Each foot of a vibrating crusher stands on a loose rubber pad on top of a steel beam. Something at the pad's corners must stop it from creeping out.

- The pad is 730 x 200 mm and 10 mm thick, with square corners. One keeper sits at each corner.
- A steel packing of the same outline stands on the pad. The foot's sole above it overhangs the pad, 20 mm higher.
- The foot must never touch the keepers, even as the rubber settles by up to 1 mm.
- Beside the pad, the beam's top is free for 42.5 mm on one side and 57.5 mm on the other.
- The weight of 108 kN holds the pad by friction, so only slow creep reaches the keepers.
- Wet stone dust lies around it.
- With four pads on a crusher and 24 crushers a year, 384 are needed.

Creep can go along the pad or across it, so a keeper has to hold both edges of a corner. An angle shape does that in one piece, and four of them enclose the pad without a full frame.

The thickness matters most. At 8 mm it lies 2 mm below the top of the 10 mm pad. When the rubber has settled by 1 mm, the packing is still 1 mm clear, so the weight stays on the rubber.

Each leg lies along 65 mm of the pad's edge and is 20 mm wide, which fits the narrower strip of 42.5 mm and leaves room for a weld outside. The two legs are alike, so one piece, turned, serves all four corners. The outer corner is rounded to 10 mm.

It is laser-cut from S355, the same weldable steel as the beam, then tumbled, welded on and painted with the skid.

CAD program (FreeCAD, mm):

```python
"""Pad keeper. Welded to the beam round a corner of a pad."""

import FreeCAD as App
import Part
from FreeCAD import Vector

PAD_KEEPER = (85, 20, 8)

leg, wide, thick = PAD_KEEPER
corners = [(0, 0), (0, wide - leg), (wide, wide - leg), (wide, wide), (wide - leg, wide), (wide - leg, 0)]
outline = Part.makePolygon([Vector(x, y, 0) for x, y in corners + corners[:1]])
keeper = Part.Face(outline).extrude(Vector(0, 0, thick))

# Round the outer corner
outer = Vector(wide, wide, thick / 2)
keeper = keeper.makeFillet(10, [e for e in keeper.Edges if e.CenterOfMass.distanceToPoint(outer) < 0.001])

result = keeper
Part.show(result)
```
